- Holds lamp and circuit board of an optical encoder round a turning disc. 100,000 a year.
- Datum: the motor bracket's rear face on the shaft axis; heights rearward, in mm. Seen from the front, x points right and y up; angles run from x towards y.
- Bracket: 11 bore; 2 mm hole at radius 14.4, 330°; M2 threads at radius 14.4, 30°, 150° and 270°.
- Board: at height 12.6, on the same screws. Its detector, over the lamp, stands 0.9 forward, to height 11.7. Its 1.2 holes at radius 13.65, 0° and 180°, must allow fine setting.
- Turning: shaft 5.6 across up to the hub; hub 9 across from height 1.9, 14.6 from 8.6; disc 24 across, 9.7 to 10.7.
- Lamp: 4.7 can with a 5.4 flange, at radius 10, 210°, shining rearward from height 4.5 to 9. Its legs leave forward and go outside to the board.
- Cover: inside radius 18.2, opening out to y = 19.0 and y = -18.2 between x = -10.6 and 10.6; bosses of radius 2.4 at (-17.3, 9.9) and (17.3, -9.9). Its inner rib, at x = -6.5 beyond y = -17.4, must foul something if the cover is turned round. A gasket with the same inside lies between cover and bracket, 0.8 thick when squeezed.

The height from bracket to board sets the optical gap, so it should come from one stiff piece. I mould it in PPS with 40 % glass, which keeps its size when warm.

A 10.94 mm pilot and a peg place it on the bracket. On a 1.5 mm base stands a ring of 13 mm inner radius, 1.0 mm clear of the disc, with three 4 mm posts for the screws. The posts reach in to radius 12.4 mm, so they clear the disc by only 0.4 mm. Ring and posts end at 12.6 mm and carry the board. Two 1 mm pegs enter its 1.2 mm holes; that play lets the board be set to the disc.

The lamp sits in an 8.2 mm tower. The tower is 8 mm high and stays 0.6 mm below the hub's rim. A tunnel under the ring lets the legs out.

Two notches in the base fit round the cover's bosses. A lug at x = 6.5 reaches y = 18.8, where it stops the rib of a reversed cover. A flat on the rim takes the gate.

The model, in build123d:

```python
"""Optics holder. z = 0 is the bracket's rear face and z points forward, so the brief's heights are negative here."""

from math import cos, radians, sin
from build123d import *

MOULD_DRAFT = 1
FINE_DRAFT = 0.6
LEAD_IN = 0.3
HOLDER_PILOT, HOLDER_PILOT_H, REAR_SHAFT_HOLE = 11, 1.2, 8  # the bracket's bore, the height of the pilot in it, and the hole for the shaft
ONE_WAY_AT = 6.5
ONE_WAY_W = 1.6
ONE_WAY_LUG = (18.8, 4)
COVER_SCREWS = (34.6, 19.8)
COVER_BOSS_R = 2.4
HOLDER_D, HOLDER_BASE, HOLDER_H, HOLDER_RING = 36.1, 1.5, 12.6, (13, 14.3)  # the height leaves 1.0 between the disc and the board's detector
HOLDER_FLAT = 17.3  # a flat on its rim keeps the gate mark 0.9 from the gasket
HOLDER_ROOT_R, HOLDER_BLEND_R = 0.7, 1  # where its walls meet the base, and each other
POST_RADIUS, POST_ANGLES, POST_D, POST_HOLE = 14.4, (30, 150, 270), 4, 2.2
PEG_ANGLE = 330
PEG_D = 1.9
PEG_H = 1.5
BOARD_PEG_D = 1
BOARD_PEG_RADIUS = 13.65
LAMP_ANGLE, LAMP_RADIUS, LAMP_AT = 210, 10, 4.5
LAMP_D = 4.7
LAMP_FLANGE = (5.4, 0.5)
LAMP_POCKET, TOWER_D, TOWER_H, TUNNEL_W = 6, 8.2, 8, 3.6
BOARD_T = 1


def polar(radius, angle):
    return radius * cos(radians(angle)), radius * sin(radians(angle))


def grid(across, along):
    return [(sx * across / 2, sy * along / 2) for sx in (-1, 1) for sy in (-1, 1)]


COVER_SPOTS = grid(*COVER_SCREWS)[1:3]
POST_SPOTS = [polar(POST_RADIUS, angle) for angle in POST_ANGLES]
BOARD_PEGS = [polar(BOARD_PEG_RADIUS, angle) for angle in (0, 180)]
HOLDER_PEG, LAMP_SPOT = polar(POST_RADIUS, PEG_ANGLE), polar(LAMP_RADIUS, LAMP_ANGLE)


def drafted(outline, start, end, angle, plane=Plane.XY):
    """The outline at height start, extruded to height end, its walls leaning in by the draft angle."""
    way = 1 if end > start else -1
    with BuildPart() as prism:
        extrude(Pos(0, 0, start) * outline, abs(end - start), dir=(0, 0, way))
        walls = prism.faces().filter_by(lambda face: abs(face.normal_at().Z) < 0.5)
        draft(walls, Plane(origin=(0, 0, start), z_dir=(0, 0, way)), angle)
    return prism.part.moved(plane.location)


def disc(diameter, at=(0, 0)):
    with BuildSketch() as outline:
        with Locations(at):
            Circle(diameter / 2)
    return outline.sketch


def pad(size, radius, at=(0, 0), grow=0):
    with BuildSketch() as outline:
        with Locations(at):
            RectangleRounded(size[0] + 2 * grow, size[1] + 2 * grow, radius + grow)
    return outline.sketch


def section(*points):
    """Half of a turned section, from (radius, z) points."""
    with BuildSketch(Plane.XZ) as half:
        with BuildLine():
            Polyline(*points, close=True)
        make_face()
    return half.sketch


def corners(outline):
    """The sharp corners of the sketch that is being built."""
    def sharp(vertex):
        a, b = [edge % end for edge in outline.edges() for end in (0, 1) if (edge @ end - vertex.center()).length < 1e-5]
        return a.cross(b).length > 0.01
    return outline.vertices().filter_by(sharp)


def lamp_room():
    """The pocket that the lamp's flange seats in, and the way of its tab and legs, out under the ring."""
    reach, seat = HOLDER_D / 2 + 3 - LAMP_RADIUS, -LAMP_AT - LAMP_FLANGE[1]
    tunnel = drafted(pad((reach, TUNNEL_W), 1.2, (LAMP_RADIUS + reach / 2, 0)), 0, seat, 3).rotate(Axis.Z, LAMP_ANGLE)
    return [drafted(disc(LAMP_POCKET, LAMP_SPOT), seat, 0, -MOULD_DRAFT), tunnel]


def holder_shaft_hole():
    return drafted(disc(REAR_SHAFT_HOLE), -HOLDER_BASE, HOLDER_PILOT_H, -MOULD_DRAFT)


def holder_holes():
    return [drafted(disc(POST_HOLE, spot), -HOLDER_H, 0, -FINE_DRAFT) for spot in POST_SPOTS]


pilot, (lug_top, lug_height) = (HOLDER_PILOT - 0.06) / 2, ONE_WAY_LUG
with BuildSketch() as base:  # its rim pilots the cover and the gasket, and two notches clock them; the flat takes the gate
    Circle(HOLDER_D / 2)
    with Locations(*COVER_SPOTS):
        Circle(COVER_BOSS_R + 0.3, mode=Mode.SUBTRACT)
    with Locations((HOLDER_FLAT, 0)):
        Rectangle(2, HOLDER_D, align=(Align.MIN, Align.CENTER), mode=Mode.SUBTRACT)
    fillet(corners(base), 1.5)
with BuildSketch() as wall:  # the ring, with a post for each screw
    Circle(HOLDER_RING[1])
    Circle(HOLDER_RING[0], mode=Mode.SUBTRACT)
    with Locations(*POST_SPOTS):
        Circle(POST_D / 2)
    fillet(corners(wall), HOLDER_BLEND_R)
with BuildPart() as holder:
    add(drafted(base.sketch, 0, -HOLDER_BASE, 2))
    add(drafted(wall.sketch, -HOLDER_H, 0, -FINE_DRAFT))
    add(drafted(disc(TOWER_D, LAMP_SPOT), -TOWER_H, 0, -MOULD_DRAFT))
    rim, floor = holder.faces().filter_by(Plane.XY).filter_by_position(Axis.Z, -HOLDER_BASE - 0.01, -HOLDER_BASE + 0.01).sort_by(SortBy.AREA)
    fillet([*rim.inner_wires().edges(), *floor.edges()], HOLDER_ROOT_R)
    for spot in BOARD_PEGS:
        add(drafted(disc(BOARD_PEG_D, spot), -HOLDER_H, -HOLDER_H - BOARD_T, 3))
    add(drafted(disc(PEG_D, HOLDER_PEG), 0, PEG_H, 3))
    revolve(section((0, 0), (pilot, 0), (pilot, HOLDER_PILOT_H - LEAD_IN), (pilot - LEAD_IN, HOLDER_PILOT_H), (0, HOLDER_PILOT_H)), Axis.Z)
    add(drafted(pad((ONE_WAY_W, 5), 0.5, (ONE_WAY_AT, lug_top - 2.5)), 0, -lug_height, MOULD_DRAFT))
    add(drafted(disc(LAMP_D + 0.1, LAMP_SPOT), -LAMP_AT, -TOWER_H, -MOULD_DRAFT), mode=Mode.SUBTRACT)
    add([*lamp_room(), holder_shaft_hole(), *holder_holes()], mode=Mode.SUBTRACT)

result = holder.part
```
